- The stiff shell inside a robot fingertip. It passes every push on the rubber to a force sensor and houses the amplifier board.
- Datum: the front face of the collar behind the fingertip.
- Force sensor's ring: 15.38 mm across, from 1 to 5.5 mm ahead, with four M1.6 threads on the diagonals at 3.1 mm. The shell must not touch the collar.
- Board: 12 mm wide and 1 mm thick, on the axis, ending 24.7 mm ahead.
- Rubber skin: 1.2 mm thick, bonded on, with openings over the screws.
- With its skin, the tip has a rounded end, is at most 22 mm across and ends within 45 mm of the collar.
- Load: 10 N across the tip, 31.5 mm ahead.
- Fifteen a year.

Everything about this part but its four screw holes is round, so it is turned from 6061 bar, parted off, then hollowed in soft jaws. The holes are then drilled and countersunk from the side, a quarter turn apart.

It starts 0.5 mm ahead of the collar, so no force bypasses the sensor. A 15.4 mm bore slips over the ring and stops on a shoulder at the ring's front face. Beyond that the bore narrows to 13.5 mm, which clears the 12 mm board, and ends in a plain drill point.

Outside, the core tapers from 18 mm to 16.2 mm and closes in a ball end. With its skin the tip is 20.4 mm across and reaches 40.8 mm ahead. The wall is nowhere much under 1.2 mm, except at the mouth's lead-in, which leaves 1 mm, and under the countersinks, which leave 0.4 mm. A 10 N push barely loads it.

Four countersunk M1.6 screws hold it to the ring. The skin's openings let a driver reach them, so the core comes off without peeling the rubber.

The part in FreeCAD (millimetres):

```python
"""Cap core. It points along +x, and the collar's front face, the datum, is at x = 21.2."""

import math
import FreeCAD as App
import Part
from FreeCAD import Vector

TIP_L = 62
CLEAR = {1.6: 1.8, 2: 2.2, 2.5: 2.7, 3: 3.4, 6: 6.6, 8: 8.2}
SINK = {1.6: 3.6, 2: 4.4, 2.5: 5.5, 3: 6.3, 6: 13.4}
LEAD_IN = 0.3
FORCE_D = 15.4
FORCE_END = 26.7
CAP_START = 21.7
CAP_D = 20.4
CAP_R = 9.3
CAP_T = 1.2
CAP_SCREW_X = 24.3
CORE_BORE, CORE_DEPTH = 13.5, 52


def sunk(at, way, d, depth):
    """A clearance hole for a countersunk screw."""
    hole_d, sink = CLEAR[d], SINK[d]
    shank = Part.makeCylinder(hole_d / 2, depth, at, way)
    head = Part.makeCone(sink / 2, hole_d / 2 - 0.1, (sink - hole_d) / 2 + 0.1, at, way)
    return shank.fuse(head)


def outline(*points):
    return Part.makePolygon([Vector(x, y, 0) for x, y in points])


def turned(wire):
    return Part.Face(wire).revolve(Vector(0, 0, 0), Vector(1, 0, 0), 360)


def polar(r, angle):
    return r * math.cos(math.radians(angle)), r * math.sin(math.radians(angle))


def radial(x, r, angle):
    """A point on a round piece that lies along x, and the way in toward its axis."""
    return Vector(x, *polar(r, angle)), Vector(0, *polar(-1, angle))


DIAGONALS = range(45, 360, 90)
NOSE_X = TIP_L - CAP_R


def thimble(inset):
    """The tapered, round-ended outline of the fingertip, that much inside the outer face of its rubber skin."""
    r = CAP_R - inset
    x, y = polar(r, 45)
    nose = Part.Arc(Vector(NOSE_X + r, 0, 0), Vector(NOSE_X + x, y, 0), Vector(NOSE_X, r, 0)).toShape()
    sides = outline((NOSE_X, r), (CAP_START, CAP_D / 2 - inset), (CAP_START, 0), (NOSE_X + r, 0))
    return turned(Part.Wire([nose] + sides.Edges))


CORE_HOLES = [sunk(*radial(CAP_SCREW_X, CAP_D / 2 - CAP_T, angle), 1.6, 1.5) for angle in DIAGONALS]

bore = turned(outline(
    (CAP_START, 0), (CORE_DEPTH + CORE_BORE / 2 / math.tan(math.radians(59)), 0),
    (CORE_DEPTH, CORE_BORE / 2), (FORCE_END, CORE_BORE / 2),
    (FORCE_END, FORCE_D / 2), (CAP_START + LEAD_IN, FORCE_D / 2),
    (CAP_START, FORCE_D / 2 + LEAD_IN), (CAP_START, 0)))

core = thimble(CAP_T).cut(bore)
for hole in CORE_HOLES:
    core = core.cut(hole)

result = core
Part.show(result)
```
